Needed: a support for the radio receiver in the nose of a model helicopter. All positions are from the midpoint between its two fixing screws, x forward.

- It is clamped in a 1 mm gap between the landing strut below and two frame bosses above, up to 5.2 mm across. M2 screws pass through at y = ±15.
- The receiver is a box 41 mm long and 16.5 mm wide, standing on edge, with its middle at x = 23.6. A foam strip 33 x 14 mm sticks it down, centred at the same place.
- Receiver with plugs: about 15 g. Hard landings reach five times gravity.
- It sits inside a clear cabin and can be seen.
- Annual quantity 20,000.

The clamping gap fixes the thickness at 1 mm, so the question is whether a flat sheet is stiff enough. On landing the receiver weighs 0.015 x 9.81 x 5 = 0.74 N, about 20 mm ahead of the clamped edge. On a 16 mm wide tongue that bends to about 6 MPa and sinks less than 0.1 mm. No flanges or ribs are needed.

The shape is a T. A crossbar 37 x 7 mm covers the bosses and leaves 2.4 mm of metal round each 2.2 mm hole. It runs through sloping shoulders into the tongue, which ends at x = 41, just past the foam strip. At 16 mm the tongue carries the whole width of the strip and stays under the box.

Aluminium 5052-H32 needs no paint inside a cabin. The outline and both holes come from one stroke of a compound die, and the corners are rounded for the die and for fingers.

CAD program (CadQuery, mm):

```python
"""Receiver shelf."""

import cadquery as cq

m2_clear = 2.2
mount_y = 15
plate_t = 1
shelf_w, shelf_to, shelf_bar = 16, 88, (7, 37)
strut_x = (-29.5, 47)

bar_l, bar_w = shelf_bar
neck_x = bar_l / 2 + 4


def shelf_outline():
    half = [(-bar_l / 2, bar_w / 2), (bar_l / 2, bar_w / 2), (neck_x, shelf_w / 2), (shelf_to - strut_x[1], shelf_w / 2)]
    return [(x, -y) for x, y in half] + half[::-1]


shelf = (
    cq.Workplane("XY")
    .polyline(shelf_outline())
    .close()
    .extrude(plate_t)
)
shelf = shelf.edges("|Z").filter(lambda e: abs(e.Center().x - neck_x) > 0.01).fillet(2)
shelf = shelf.edges("|Z").filter(lambda e: abs(e.Center().x - neck_x) < 0.01).fillet(3)
shelf = (
    shelf.faces(">Z")
    .workplane(origin=(0, 0, 0))
    .rarray(1, 2 * mount_y, 1, 2)
    .hole(m2_clear)
)

result = shelf
```
